We need the cross piece at the very front of a 280 kg field robot's chassis. Measure from the robot's middle plane.

- Behind it, two 40 × 40 mm chassis tubes butt against its rear face at 85 mm left and right.
- On top stand two 30 × 30 mm posts at 160 mm. They carry the front tool carrier. When that runs onto a bank, they pass down 520 N m of pitching moment in all, at worst through one post.
- Each end, at 240 mm, takes a peg for 15 kg of ballast. The peg's round spigot is 35.6 mm across and goes 10 mm in; its 60 mm flange covers the end.
- Two towing eyes, 40 mm high, go on the front face at 40 mm. One eye may have to take 2.75 kN.

It lives in mud and rain. 20 a year.

The hard case is twist: a post at 160 mm turns the piece against the chassis tube at 85 mm. That calls for a closed section. Square tube 40 × 40 × 2 in S235 matches the height of the chassis tubes and towing eyes, gives flat faces for every weld, and its 36 mm bore takes the pegs' spigots with 0.4 mm to spare, once the tube's inner weld seam is ground flush for 12 mm at each end.

With all 520 N m through one post, the shear is 520,000 / (2 × 38² × 2) = 90 MPa, against about 136 MPa at yield. The tow is milder: 2.75 kN on one eye bends the tube with 91 N m, or 25 MPa.

The top face under the post is weaker than the tube. By the usual joint formula for square tubes, a 30 mm post alone on a 40 mm face of 2 mm gives way at 235 × 2² × (105 + 130) = 221,000 N mm, or 221 N m, against 520 N m. So a steel strip 30 mm wide, 5 mm thick and 40 mm high stands at the front and at the rear of each post's foot, flush with the bar's front and rear faces and welded to post and bar. Then the load goes straight into the side walls: 520,000 / 38 = 13.7 kN on each, against 2 × 40 × 235 = 18.8 kN at yield. Each post is tacked at its left and right first, and its strips are laid against it. The weld at their feet fills the groove that the bar's rounded edges leave there.

One length of 480 mm runs right across, so the pegs stay in line. It is sawn square and has no holes; everything is welded on, and then it is powder coated with the chassis. The peg feet close its ends against mud.

The part in build123d (millimetres):

```python
"""Nose bar."""

"""Square tube along z. Its left end is at z = 0, so the robot's middle plane lies at z = 240. The robot's front is toward -x, and its top toward -y. Holes, of which this bar has none, are (z, d, way): through both walls, or only the wall that way if a fourth entry says "one" or "sunk"."""

import math
from build123d import *

WALL = 2
TUBE_R = 3
BIG = 40
NOSE_BAR_HALF = 240
POST_Y, POST_W = 160, 30  # the posts on top, from the robot's middle plane
STRIP_T, STRIP_H = (BIG - POST_W) / 2, 40  # they lead a post's load into the side walls
RIVET_HEAD = 1
X, Y, Z = Vector(1, 0, 0), Vector(0, 1, 0), Vector(0, 0, 1)
ON_FLOOR = (Align.CENTER, Align.CENTER, Align.MIN)


def sin(degrees):
    return math.sin(math.radians(degrees))


def cos(degrees):
    return math.cos(math.radians(degrees))


def at(point, z=Z, x=None):
    """A place whose own z points along z."""
    return Location(Plane(origin=point, z_dir=z, x_dir=x if x is not None else Y if abs(Vector(z).normalized().X) > 0.9 else X))


def bore(d, place, way=Z, deep=1000):
    """Cuts a hole in the part being built, deep to each side of its place."""
    with Locations(at(place, way)):
        Cylinder(d / 2, 2 * deep, mode=Mode.SUBTRACT)


w = BIG
h = BIG
length = 2 * NOSE_BAR_HALF
drilled = ()
mitres = (0, 0)
wall = WALL

with BuildPart() as part:
    with BuildSketch(Plane.XY.offset(-w)):
        RectangleRounded(w, h, TUBE_R - WALL + wall)
        RectangleRounded(w - 2 * wall, h - 2 * wall, TUBE_R - WALL, mode=Mode.SUBTRACT)
    extrude(amount=length + 2 * w)
    split(bisect_by=Plane((0, 0, 0), z_dir=(-sin(mitres[0]), 0, cos(mitres[0]))), keep=Keep.TOP)
    split(bisect_by=Plane((0, 0, length), z_dir=(-sin(mitres[1]), 0, cos(mitres[1]))), keep=Keep.BOTTOM)
    for z, d, way, *one in drilled:
        bore(d, Z * z + way * (w if one else 0), way, w)
        if "sunk" in one:
            with Locations(at(Z * z + way * (w / 2 - RIVET_HEAD), way)):
                Cone(d / 2, d / 2 + 2 * RIVET_HEAD, 2 * RIVET_HEAD, align=ON_FLOOR, mode=Mode.SUBTRACT)
    # strips at the front and rear of each post's foot
    with Locations(*[(e * (BIG - STRIP_T) / 2, -(BIG + STRIP_H) / 2, NOSE_BAR_HALF + s * POST_Y) for s in (-1, 1) for e in (-1, 1)]):
        Box(STRIP_T, STRIP_H, POST_W)

result = part.part
```
